A magnetic transfer arm hangs from a vacuum chamber by this one short piece. Measure from the step in the chamber's end plate where the piece begins.

The plate's socket is 38.3 mm wide and 5 mm deep, and the hole in its step is 34.8 mm. The arm's flange has the same 38.3 mm socket, its step 50.2 mm from the datum with a 36.5 mm hole, and its back at 42.3 mm. Both are on one axis. The arm's 30 mm rod slides through.

With a hand pressing on the arm, the bending moment at the datum is 108 Nm. Inside is vacuum at 1e-8 mbar, outside room air, with bakes at 150 °C. Yearly need: 60.

Both sockets call for 38.1 mm, which is 1.5 inch stock tube, so only the wall is open. With 1.65 mm the section modulus is 1,650 mm³ and the moment gives 65 MPa. 304L yields at 170 MPa and I allow 102. A 1 mm wall would reach 103 MPa, before any loss to the stock's tolerance.

The bore of 34.8 mm leaves the rod 2.4 mm all round and runs flush with the plate's hole.

The piece is parted from tube on the lathe, 50.2 mm long, with both ends faced square, because each stands on a step and so sets the arm's distance and direction. Stock tube can be 0.25 mm over, more than the sockets' 0.2 mm play, so the ends are also skimmed to size. The outside stays plain: 37.3 mm of it is open between plate and flange, which gives a torch room at both joints.

The model, in OpenSCAD:

```openscad
// Axial tube, standing on the end plate's step at z = 0.
// AXIAL_FACE and BODY_END count from where the chamber's port axes cross, 91 mm before that step.

$fn = 96;

AXIAL_FACE = 146;  // CF40, to the transfer arm
BODY_END = 96;  // outer face of the end plate
SMALL_TUBE_OD = 38.1;  // 1.5 x 0.065 inch
SMALL_TUBE_BORE = 34.8;
CF40_SEAT = 4.8;
PLATE_THICK = 8;  // the whole end plate
PLATE_LIP = 3;  // what is left of it as the step under the axial tube
AXIAL_START = BODY_END - PLATE_THICK + PLATE_LIP;
AXIAL_LENGTH = AXIAL_FACE - CF40_SEAT - AXIAL_START;

module tube() {
    linear_extrude(height = AXIAL_LENGTH)
        difference() {
            circle(d = SMALL_TUBE_OD);
            circle(d = SMALL_TUBE_BORE);
        }
}

tube();
```
